Two rear gearmotors, a 0.6 kg battery and a converter ride on this low plate of an indoor robot, which hangs by M3 screws from posts at (−55 and 45, −122) and (±65, 102), in mm from the centre line, rear positive. The axle lies at y = 130, 18 above the plate's underside; the motor faces stand at x = ±75, each with a 12 mm boss round the shaft and M3 threads 13.4 to either side, 14.75 above and 0.75 below it, while wheel screw heads sweep past at x = ±77.8 and each wheel brings 13 N up at x = ±99 and 7 N sideways 40 below the axle. The battery's 6 mm pegs enter at (−5, −34 and 22), its 25 × 1.5 strap passes down at x = −40 and 30, y = −6, the converter's M3 screws sit at (±28, 68), and a swinging axle occupies everything ahead of y = −137; 10 are needed yearly.

The motors need two upright faces square to the plate. Folding them from the same 2 mm sheet of 5052 aluminium saves brackets and their screws.

Each flange is 44 mm wide, with its inside on the motor's face and its outside at 77 mm. That leaves 0.8 mm to the passing screw heads, so the motor screws are countersunk. A 12.4 mm hole clears the boss.

The weakest section runs through the boss hole and two countersinks, where 18 mm of width remains. The wheel's 13 N at 23 mm and its 7 N at 40 mm give 580 N mm there, or about 47 MPa, without counting the gearbox behind it.

Peg holes are 6.5 mm, so the battery drops in by hand. Two slots, 4 × 28 mm, pass the strap.

The plate runs from y = −132 to 158, clear of the swinging axle, and narrows to 112 mm at its front. Six slots and a window take out about 34 g.

The model, in FreeCAD:

```python
"""Chassis floor."""

import math
import FreeCAD as App
import Part
from FreeCAD import Vector

WHEELBASE, REAR_Y = 300, 130  # well over the track, which gives the rollers their lever for turning
FRONT_Y = REAR_Y - WHEELBASE
BAY_X = -5  # the battery, the floor's nose and the two posts on it stand to the left of the centre plane
WHEEL_D = 80
AXLE_Z = WHEEL_D / 2
FLOOR_Z = 22
SHEET, BEND_R = 2, 2
BEND = SHEET + BEND_R
M3_HOLE = 3.4
M3_SINK = 6.6
SHAFT_OFFSET = 7
BOSS_D = 12
MOTOR_PCD = 31
MOTOR_SCREWS = [(MOTOR_PCD / 2 * math.cos(math.radians(a)), SHAFT_OFFSET + MOTOR_PCD / 2 * math.sin(math.radians(a))) for a in (30, 150, 210, 330)]
FLANGE_X = 75  # inner face of the motor flanges
FLANGE_HALF = 22
INNER_POST_X = 50
OUTER_POST_X = 65
LONG_POSTS = [(middle + s * x, y) for middle, x, y in ((BAY_X, INNER_POST_X, FRONT_Y + 48), (0, OUTER_POST_X, REAR_Y - 28)) for s in (-1, 1)]
FLOOR_NOSE_W = 112
FLOOR_FRONT, FLOOR_SHOULDER, FLOOR_REAR, FLOOR_CORNER = FRONT_Y + 38, FRONT_Y + 68, REAR_Y + 28, 5
REAR_FLANGE_H, REAR_FLANGE_R = 41, 16
FLOOR_SLOT, FLOOR_SLOT_X, FLOOR_SLOT_Y = (50, 14), 56, (-68, -6, 56)
FLOOR_WINDOW, FLOOR_WINDOW_R, FLOOR_WINDOW_Y = (60, 40), 8, -85
BATTERY_W = 71
BATTERY_Y = -6
PEG_D = 6
PEG_PLAY = 0.5
PEG_PITCH = 56
STRAP_T = 1.5
STRAP_SLOT = (4, 28)
CONVERTER_Y = 68
CONVERTER_HOLE_X = 28
X, Y, Z = Vector(1, 0, 0), Vector(0, 1, 0), Vector(0, 0, 1)


def bend_section(angle=90, radius=BEND_R, sheet=SHEET):
    """A bend that starts along +x with its outside on the origin, and curls toward +y."""
    centre = Vector(0, radius + sheet, 0)
    outer = Part.makeCircle(radius + sheet, centre, Z, 270, 270 + angle)
    inner = Part.makeCircle(radius, centre, Z, 270, 270 + angle)
    start = Part.makeLine(inner.valueAt(inner.FirstParameter), outer.valueAt(outer.FirstParameter))
    end = Part.makeLine(outer.valueAt(outer.LastParameter), inner.valueAt(inner.LastParameter))
    return Part.Face(Part.Wire([outer, end, inner, start]))


def round_corners(block, radius):
    """Fillet the upright edges of a block as thick as the sheet."""
    return block.makeFillet(radius, [e for e in block.Edges if abs(e.CenterOfMass.z - SHEET / 2) < 1e-6])


def rounded_block(x, y, width, length, radius):
    """A block centred on x, y."""
    return round_corners(Part.makeBox(width, length, SHEET, Vector(x - width / 2, y - length / 2, 0)), radius)


def slot_block(x, y, length, width):
    """A slot centred on x, y, with its length along y."""
    r = width / 2
    low, high = y - length / 2 + r, y + length / 2 - r
    outline = Part.Wire([
        Part.LineSegment(Vector(x + r, low, 0), Vector(x + r, high, 0)).toShape(),
        Part.Arc(Vector(x + r, high, 0), Vector(x, high + r, 0), Vector(x - r, high, 0)).toShape(),
        Part.LineSegment(Vector(x - r, high, 0), Vector(x - r, low, 0)).toShape(),
        Part.Arc(Vector(x - r, low, 0), Vector(x, low - r, 0), Vector(x + r, low, 0)).toShape(),
    ])
    return Part.Face(outline).extrude(Z * SHEET)


def chassis_plate():
    nose = [(BAY_X + s * FLOOR_NOSE_W / 2, FLOOR_FRONT) for s in (-1, 1)]
    side = [(FLANGE_X - BEND_R, FLOOR_SHOULDER), (FLANGE_X - BEND_R, FLOOR_REAR)]
    points = [Vector(x, y, 0) for x, y in nose + side + [(-x, y) for x, y in reversed(side)]]
    plate = Part.Face(Part.makePolygon(points + points[:1])).extrude(Z * SHEET)
    plate = round_corners(plate, FLOOR_CORNER)

    cuts = [Part.makeCylinder(M3_HOLE / 2, SHEET, Vector(x, y, 0))
            for x, y in LONG_POSTS + [(s * CONVERTER_HOLE_X, CONVERTER_Y) for s in (-1, 1)]]
    for s in (-1, 1):  # for the battery's pegs and strap
        cuts.append(Part.makeCylinder((PEG_D + PEG_PLAY) / 2, SHEET, Vector(BAY_X, BATTERY_Y + s * PEG_PITCH / 2, 0)))
        strap_x = BAY_X + s * (BATTERY_W - 2 * STRAP_T + STRAP_SLOT[0]) / 2
        cuts.append(rounded_block(strap_x, BATTERY_Y, *STRAP_SLOT, 1))
    cuts += [slot_block(s * FLOOR_SLOT_X, y, *FLOOR_SLOT) for y in FLOOR_SLOT_Y for s in (-1, 1)]
    cuts.append(rounded_block(BAY_X, FLOOR_WINDOW_Y, *FLOOR_WINDOW, FLOOR_WINDOW_R))
    return plate.cut(cuts)


def chassis_flange():
    """The motor flange on the right, with its countersunk screw holes."""
    flange = Part.makeBox(SHEET, 2 * FLANGE_HALF, REAR_FLANGE_H - BEND, Vector(FLANGE_X, REAR_Y - FLANGE_HALF, BEND))
    top_corners = [e for e in flange.Edges
                   if abs(e.Length - SHEET) < 1e-6 and abs(e.CenterOfMass.z - REAR_FLANGE_H) < 1e-6]
    flange = flange.makeFillet(REAR_FLANGE_R, top_corners)

    axle_z = AXLE_Z - FLOOR_Z
    flange = flange.cut(Part.makeCylinder(BOSS_D / 2 + 0.2, SHEET, Vector(FLANGE_X, REAR_Y, axle_z), X))
    for y, z in MOTOR_SCREWS:
        place = Vector(FLANGE_X + SHEET, REAR_Y + y, axle_z + z)  # on the outside of the flange
        hole = Part.makeCylinder(M3_HOLE / 2, SHEET, place, -X)
        sink = Part.makeCone(M3_SINK / 2, M3_HOLE / 2, (M3_SINK - M3_HOLE) / 2, place, -X)
        flange = flange.cut(hole).cut(sink)
    return flange


bend = bend_section().rotated(Vector(0, 0, 0), X, 90)
bend = bend.translated(Vector(FLANGE_X - BEND_R, REAR_Y + FLANGE_HALF, 0)).extrude(Y * (-2 * FLANGE_HALF))
flange = chassis_flange()
left = [shape.mirror(Vector(0, 0, 0), X) for shape in (bend, flange)]
floor = chassis_plate().multiFuse([bend, flange] + left).removeSplitter()

result = floor
Part.show(result)
```
